A powered prosthetic wrist needs a rotating core that carries the detachable hand. Measure from the face where the hand's flange meets it.

The hand brings a spigot, 29.96 mm in diameter and 12 mm long, with a groove for 2.5 mm balls 7 mm behind that face. Three keys, 10 mm wide and 3 mm thick, take torque; their inner faces lie 19 mm from the axis, with 1 mm chamfers along both sides. An M2.5 screw holds each key, 7 mm behind the mating face. Two 25 x 37 x 7 mm bearings start at 16 and 26 mm, with a 3 mm spacer between their inner rings. A drive flange meets the second bearing at 33 mm, with a 14 mm pilot and three M2.5 threads on a 9.8 mm radius. An 8 mm electrical socket, 9.8 mm long, sits on the axis, and its lead leaves to the rear.

Someone leaning on the hand applies 223 N sideways, 72 mm in front of the face. The drive holds 3 Nm. Yearly need: 120.

Journal, cup and bore share one axis, so I turn it from 7075-T6 bar and then mill the slots and drill the cross holes.

The front is a 44 mm collar with a 30 mm cup, 12.2 mm deep, for the spigot. Three M4 threads through its wall take ball-ended screws that hold the hand; between them, three slots 10.05 mm wide take the keys. The slots' floor corners have a 0.8 mm radius, which clears the keys' 1 mm chamfers; a 1.6 mm radius would hold each key about 0.3 mm off its floor. The slots in the hand's flange pass over the same keys, so I ask its designer for 0.8 mm corners there too: with 1.6 mm the hand wouldn't slide on over seated keys.

Behind a 28 mm shoulder follows the 25 mm journal. It ends 0.1 mm short of the second bearing's rear face, so the flange clamps the bearing rings and not the spindle's end. The flange's screws go in from the cup, with their heads sunk in its floor: the drive can be released once the hand is off.

At the front bearing the bending moment is 223 x 91.5 mm = 20.4 Nm. A 25 mm journal with a 14 mm bore sees about 15 MPa, so the bearings and passages set its size, not strength.

CAD program (FreeCAD, mm):

```python
"""Spindle. Z runs to the rear; the face that meets the hand's flange lies at Z = 4."""

import math
import FreeCAD as App
import Part
from FreeCAD import Vector

PLAY = 0.05
PRESS = 0.02
GLUE_GAP = 0.04
BASE_T = 4
SPIGOT_D = 30
BALL_Z = 11
BALL_ANGLES = (107, 227, 347)
KEY_W = 10
KEY_FLOOR = 19
KEY_CORNER = 0.8  # less than the keys' 1 mm chamfers, so that they seat
KEY_SCREW_Z = 11
KEY_ANGLES = (47, 167, 287)
PLUG_D = 8
PLUG_SEAT_D = PLUG_D + GLUE_GAP
COLLAR_D, COLLAR_END, CUP_END, JOURNAL_START, SPINDLE_END, SPINDLE_BORE, SOCKET_SEAT_END = 44, 19, 16.2, 20, 36.9, 14, 26
FLANGE_D = 28
FLANGE_SCREW_R = 9.8
FLANGE_SCREW_ANGLES = (30, 150, 270)
WRIST_BEARING = (25, 28.8, 37, 7)  # 6805: bore, inner ring, outside, width


def polar(radius, angle):
    return radius * math.cos(math.radians(angle)), radius * math.sin(math.radians(angle))


def turn(profile):
    """Revolves (diameter, z) about Z."""
    points = [Vector(d / 2, 0, z) for d, z in profile]
    face = Part.Face(Part.makePolygon(points + points[:1]))
    return face.revolve(Vector(0, 0, 0), Vector(0, 0, 1), 360)


def hole(place, way, *steps):
    """The cutters of a hole from a place along a unit vector, in steps (diameter, depth)."""
    return [Part.makeCylinder(d / 2, depth + 1, place - way, way) for d, depth in steps]


def radial(angle, radius, z, *steps):
    """A hole from a place on the wrist towards its axis."""
    return hole(Vector(*polar(radius, angle), z), Vector(*polar(-1, angle), 0), *steps)


CLEARANCE = {2: 2.4, 2.5: 2.9, 3: 3.4, 4: 4.5, 5: 5.5}


def key_slots(z0, z1):
    slot = Part.makeBox(6, KEY_W + PLAY, z1 - z0, Vector(KEY_FLOOR, -KEY_W / 2 - PLAY / 2, z0))
    slot = slot.makeFillet(KEY_CORNER, [e for e in slot.Edges if e.BoundBox.ZLength > (z1 - z0) / 2])
    return [slot.rotated(Vector(0, 0, 0), Vector(0, 0, 1), angle) for angle in KEY_ANGLES]


JOURNAL_FIT = WRIST_BEARING[0] + PRESS / 2
SPINDLE_OUTSIDE = [(COLLAR_D - 0.8, BASE_T), (COLLAR_D, BASE_T + 0.4), (COLLAR_D, COLLAR_END - 0.4), (COLLAR_D - 0.8, COLLAR_END), (FLANGE_D, COLLAR_END), (FLANGE_D, JOURNAL_START), (JOURNAL_FIT, JOURNAL_START), (JOURNAL_FIT, SPINDLE_END - 0.5), (WRIST_BEARING[0] - 1, SPINDLE_END)]
SPINDLE_REAR = [(SPINDLE_BORE + 0.6, SPINDLE_END), (SPINDLE_BORE, SPINDLE_END - 0.3), (SPINDLE_BORE, SOCKET_SEAT_END), (PLUG_SEAT_D, SOCKET_SEAT_END)]
SPINDLE_CUP = [(PLUG_SEAT_D, CUP_END), (SPIGOT_D, CUP_END), (SPIGOT_D, BASE_T + 0.6), (SPIGOT_D + 1.2, BASE_T)]

part = turn(SPINDLE_OUTSIDE + SPINDLE_REAR + SPINDLE_CUP)
cutters = key_slots(0, COLLAR_END + 1)
for angle in KEY_ANGLES:
    cutters += radial(angle, KEY_FLOOR, KEY_SCREW_Z, (2.5, 6))
for angle in BALL_ANGLES:
    cutters += radial(angle, COLLAR_D / 2, BALL_Z, (4, 9))
for angle in FLANGE_SCREW_ANGLES:
    place = Vector(*polar(FLANGE_SCREW_R, angle), CUP_END)
    cutters += hole(place, Vector(0, 0, 1), (5, COLLAR_END - CUP_END), (CLEARANCE[2.5], SPINDLE_END))  # reached from the cup once the hand is off
for cutter in cutters:
    part = part.cut(cutter)

result = part.removeSplitter()
Part.show(result)
```
